Six of these pillars join the two floors of a removable cup rack, on a circle of 126 mm radius. They fill the 43 mm between the lower floor and a 3 mm rim that lies under the upper one. Each end takes an M4 countersunk screw, which enters it by 12 mm below and 9 mm above. The cups' sides come in to 147 mm radius. When someone carries the rack by its upper part, the lower floor and full cups, about 4 kg, hang on the six pillars, or 7 N on each. Dilute acids and alkalis run down them, and the rack is rinsed under the tap. With 200 racks a year, 1,200 are needed.

A length, two threads and wet surroundings are all there is to it. Extruded polypropylene rod is straight, doesn't rust, stands dilute acids and alkalis and can be tapped M4, so each pillar is just sawn, faced to 43 mm and tapped. At 1,200 a year that is a short lathe job with no turning of the outside.

Acetal rod would take a cleaner thread, but it is the wrong plastic here. Acids below about pH 4 attack it, and hydrochloric acid of only 0.1 mol/L has pH 1. Polypropylene is softer, so the screws are tightened gently, but 7 N is still little for 9 mm of M4 thread. If the rod is stocked at 15 mm and not at 14 mm, that fits too and still leaves 13 mm to the cups.

The rod is 14 mm thick. It leaves 5 mm of wall round each M4 thread and 14 mm to the cups. Both threads are 13 mm deep, so the screws never bottom and either end can go down. About 14 mm of solid rod remains between the two tapping holes. The load of 7 N is slight; the broad end faces matter more, since they keep the two floors from rocking.

The part in OpenSCAD (millimetres):

```openscad
// Rack spacer.

$fn = 96;
eps = 0.01;

PITCH = 0.7;  // M4
DECK_T = 8;
LOWER_Z = 134;
UPPER_Z = 188;
DISH_T = 3;
SPACER_D = 14;  // polypropylene rod; acids would attack acetal
SPACER_Z = LOWER_Z + DECK_T;
SPACER_L = UPPER_Z - DISH_T - SPACER_Z;
TAP_D = 4;
TAP_DEPTH = 13;

function tap_drill(d, pitch) = round((d - pitch + 0.01) * 10) / 10;

// How deep a hole is drilled: a blind thread has room for its tap.
function core_depth(depth, pitch) = depth + 2 * pitch;

// A blind tapped hole going up from z = 0; threads stand at their major diameter.
module tapped_hole(d, depth, pitch) {
    translate([0, 0, -eps]) {
        cylinder(d = d, h = depth + eps);
        cylinder(d = tap_drill(d, pitch), h = core_depth(depth, pitch) + eps);
    }
}

difference() {
    cylinder(d = SPACER_D, h = SPACER_L);

    // low
    tapped_hole(TAP_D, TAP_DEPTH, PITCH);

    // high
    translate([0, 0, SPACER_L])
        mirror([0, 0, 1])
            tapped_hole(TAP_D, TAP_DEPTH, PITCH);
}
```
